Needed: a housing that guides and holds a quadcopter's battery, pushed up from below. 100 a year.

Datum: aircraft's centre, x forward, on the upper frame plate's top; mm.
- Pack 76×88×70, corners R2, centred at x -17.5, underside at z -41; 2 mm foam above it.
- Plate opening 81×93 round the pack, widened to 27×100 at x -17.5 and by 11×26 at x 21.2. The lower frame plate, z -24 to -22, has the same opening, and a belly pan right under it funnels the pack in.
- M3 frame screws at (30,±39), (-63,±28). Other M3 heads, 5.7 across, stand on the plate at (±32,±55), (-66,±37).
- A 25 mm strap under the pack ends in eyes on two 4×35 shoulder screws with M3 ends, along x at y ±49.4, z 6. A landing pulls 270 N down on each.
- The pack must stay up by itself while the strap is buckled, and come free by thumb.
- On top: a 40 mm square autopilot on 8 mm dampers at (±14,±14), and M3 posts at (17,±26), (-30,±14), z 37.
- Leads pass along both sides at y ±53, z 14.

The pack gets warm.

One piece has to be a well, a spring, a strap anchor and a shelf. Printed in PA12 it needs no mould, which 100 a year wouldn't repay.

The well has 1.5 mm walls and 0.7 mm of play round the pack, with slots and windows to let heat out.

The catch is a strip of the front wall, 24 mm wide, 2.5 mm thick and 34 mm from root to hook. A sloped tab below the hook lets the pack push it aside. A thumb needs about 11 N there to clear the hook, at some 22 MPa of the material's 48.

The strap's screws sit in ears that stand on the frame plate. The pull therefore presses the ears down, 135 N on about 25 mm², or 5 MPa, and doesn't load the walls or lugs. The rear ears are 7 mm thick, to take the threaded inserts.

Four bosses on the roof hold inserts for the posts, and open clips on both sides carry the leads.

The part in CadQuery (millimetres):

```python
"""Battery bay. A well that is open below; z = 0 at the pack's underside, under the aircraft's centre."""

import math
import cadquery as cq

M3_CLEAR = 3.4
INSERT_D = 4
INSERT_L = 4
LEAD_IN = 0.3
ARM_Z = 130
TUBE = 20
PLATE_T = 2
LOWER_Z, UPPER_Z = ARM_Z - TUBE / 2 - PLATE_T, ARM_Z + TUBE / 2
TOP_Z = UPPER_Z + PLATE_T
FRONT_POSTS, REAR_POSTS = ([(x, side * y) for side in (1, -1)] for x, y in ((30, 39), (-63, 28)))
BAY_POSTS = FRONT_POSTS + REAR_POSTS
BOSS_D = 8
PACK_X, PACK_L, PACK_W, PACK_H, PACK_Z, PACK_CORNER = -17.5, 76, 88, 70, 101, 2
BAY_PLAY, BAY_WALL, BAY_FLARE, PAD_T = 0.7, 1.5, 3, 2
WELL_L, WELL_W, WELL_CORNER = PACK_L + 2 * BAY_PLAY, PACK_W + 2 * BAY_PLAY, PACK_CORNER + BAY_PLAY
BAY_L, BAY_W = WELL_L + 2 * BAY_WALL, WELL_W + 2 * BAY_WALL
MOUTH_Z, ROOF_Z, ROOF_EDGE = LOWER_Z + 0.5, PACK_Z + PACK_H + PAD_T + BAY_WALL, 2
LUG_D, LUG_T = 9, 5
GUIDE_Y, GUIDE_Z, GUIDE_L, GUIDE_H, GUIDE_WALL, GUIDE_W, GUIDE_MOUTH = 53, 156, 12, 5, 1.8, 4, 2.2  # clips that carry the leads along both sides
CATCH_X, CATCH_W, CATCH_T, CATCH_L, CATCH_SLIT = PACK_X + WELL_L / 2, 24, 2.5, 34, 1.2  # a sprung strip of the bay's front wall
CATCH_HOOK = 4.5
CATCH_TAB = 14
STRAP_T = 1.2
STRAP_WAY = 27
BAR_D = 4
BAR_L = 35
BAR_PLAY = 0.2
BAR_Z = 148
BAR_Y = BAY_W / 2 + STRAP_T + BAR_D / 2
BAR_EAR_D, BAR_EAR_T, BAR_EAR_FOOT = 9, 5, 5.3
BAR_HEAD_X = PACK_X + STRAP_WAY / 2 + BAR_EAR_T
BAR_END_X = BAR_HEAD_X - BAR_L - INSERT_L
GUIDE_XS = (BAR_HEAD_X - BAR_EAR_T / 2, BAR_END_X + BAR_EAR_T / 2)
DECK_LIFT = 4.5
DECK_POSTS = [(x, side * y) for x, y in ((17, 26), (-30, 14)) for side in (1, -1)]
GEL_XY = 14

mouth, height = MOUTH_Z - PACK_Z, ROOF_Z - PACK_Z
part = (
    cq.Workplane("XY", origin=(PACK_X, 0, mouth))
    .box(BAY_L, BAY_W, height - mouth, centered=(True, True, False))
    .edges("|Z").fillet(WELL_CORNER + BAY_WALL)
    .faces(">Z").edges().fillet(ROOF_EDGE)
)

lugs = (
    cq.Workplane("XY", origin=(0, 0, TOP_Z - PACK_Z))
    .pushPoints([(x + math.copysign(LUG_D / 2, PACK_X - x), y) for x, y in BAY_POSTS])
    .slot2D(2 * LUG_D, LUG_D)
    .pushPoints(BAY_POSTS)
    .circle(M3_CLEAR / 2)
    .extrude(LUG_T)
)
part = part.union(lugs)

# ears for the strap's bars; they stand on the upper plate, so that the strap only presses them
ear_l = BAR_HEAD_X - BAR_END_X
foot_h = GUIDE_Z - GUIDE_H / 2 - TOP_Z - 1
ears = (
    cq.Workplane("YZ", origin=(BAR_END_X, 0, 0))
    .pushPoints([(side * BAR_Y, BAR_Z - PACK_Z) for side in (1, -1)])
    .circle(BAR_EAR_D / 2)
    .extrude(ear_l)
    .pushPoints([(side * (BAY_W + BAR_EAR_FOOT) / 2, TOP_Z - PACK_Z + foot_h / 2) for side in (1, -1)])
    .rect(BAR_EAR_FOOT, foot_h)
    .extrude(ear_l)
)
strap_way = (
    cq.Workplane("XY")
    .pushPoints([(PACK_X, side * (BAY_W + BAR_EAR_D) / 2) for side in (1, -1)])
    .box(STRAP_WAY, BAR_EAR_D, height, centered=(True, True, False))
)
part = part.union(ears).cut(strap_way)

guides = (
    cq.Workplane("XY", origin=(0, 0, GUIDE_Z - PACK_Z))
    .pushPoints([(x, side * GUIDE_Y) for x in GUIDE_XS for side in (1, -1)])
    .box(GUIDE_W, GUIDE_L + 2 * GUIDE_WALL, GUIDE_H + 2 * GUIDE_WALL)
    .edges("|X").fillet(0.4)
)
leads = (
    cq.Workplane("YZ", origin=(BAR_END_X, 0, GUIDE_Z - PACK_Z))
    .pushPoints([(GUIDE_Y, 0), (-GUIDE_Y, 0)])
    .slot2D(GUIDE_L, GUIDE_H)
    .extrude(ear_l)
    .pushPoints([(GUIDE_Y, GUIDE_H / 2), (-GUIDE_Y, GUIDE_H / 2)])
    .rect(GUIDE_MOUTH, GUIDE_H)
    .extrude(ear_l)
)
part = part.union(guides.cut(leads))

bars = [(side * BAR_Y, 0) for side in (1, -1)]
part = (
    part.copyWorkplane(cq.Workplane("YZ", origin=(BAR_HEAD_X, 0, BAR_Z - PACK_Z)))
    .pushPoints(bars)
    .cskHole(BAR_D + BAR_PLAY, BAR_D + BAR_PLAY + 2 * LEAD_IN, 90, BAR_L)
    .pushPoints(bars)
    .hole(INSERT_D, BAR_L + INSERT_L)
)

bosses = cq.Workplane("XY", origin=(0, 0, height)).pushPoints(DECK_POSTS).circle(BOSS_D / 2).extrude(DECK_LIFT)
part = (
    part.union(bosses)
    .copyWorkplane(cq.Workplane("XY", origin=(0, 0, height + DECK_LIFT)))
    .pushPoints(DECK_POSTS)
    .hole(INSERT_D, 2 * DECK_LIFT)
)

inside = (
    cq.Workplane("XY", origin=(PACK_X, 0, mouth))
    .box(WELL_L, WELL_W, height - mouth - BAY_WALL, centered=(True, True, False))
    .edges("|Z").fillet(WELL_CORNER)
)
rim_x, rim_y = (WELL_L + BAY_WALL) / 2, (WELL_W + BAY_WALL) / 2
part = (
    part.cut(inside)
    .faces("<Z")
    .edges(cq.selectors.BoxSelector((PACK_X - rim_x, -rim_y, mouth - 1), (PACK_X + rim_x, rim_y, mouth + 1), boundingbox=True))
    .chamfer(0.6)
)

vents = (
    cq.Workplane("YZ", origin=(PACK_X - BAY_L / 2, 0, height - 15))
    .rarray(10, 1, 5, 1)
    .slot2D(16, 4, 90)
    .extrude(BAY_L)
)
upper_windows = (
    cq.Workplane("XZ", origin=(PACK_X, BAY_W / 2, height - 10))
    .rarray(22, 1, 3, 1)
    .rect(17, 8)
    .extrude(BAY_W)
    .edges("|Y").fillet(3)
)
lower_windows = (
    cq.Workplane("XZ", origin=(PACK_X, BAY_W / 2, ARM_Z + 1 - PACK_Z))
    .rarray(48, 1, 2, 1)
    .rect(17, 16)
    .extrude(BAY_W)
    .edges("|Y").fillet(3)
)
part = part.cut(vents).cut(upper_windows).cut(lower_windows)
part = part.copyWorkplane(cq.Workplane("XY", origin=(0, 0, height))).hole(2 * (GEL_XY - 1), BAY_WALL)

# the catch: the pack rides up its ramp and rests on its hook, until a thumb pulls the ramp forward
catch_way = cq.Workplane("XY", origin=(CATCH_X, 0, 0)).box(
    2 * BAY_FLARE, CATCH_W + 2 * CATCH_SLIT, CATCH_L, centered=(True, True, False)
)
catch = (
    cq.Workplane("XZ", origin=(CATCH_X, CATCH_W / 2, 0))
    .polyline([
        (0, CATCH_L + 6), (0, 0), (-CATCH_HOOK, 0), (-CATCH_HOOK, -1), (BAY_FLARE, -CATCH_TAB),
        (BAY_FLARE + BAY_WALL, -CATCH_TAB), (CATCH_T, -CATCH_TAB / 2), (CATCH_T, CATCH_L + 2), (BAY_WALL, CATCH_L + 6),
    ])
    .close()
    .extrude(CATCH_W)
)
part = part.cut(catch_way).union(catch)

result = part
```
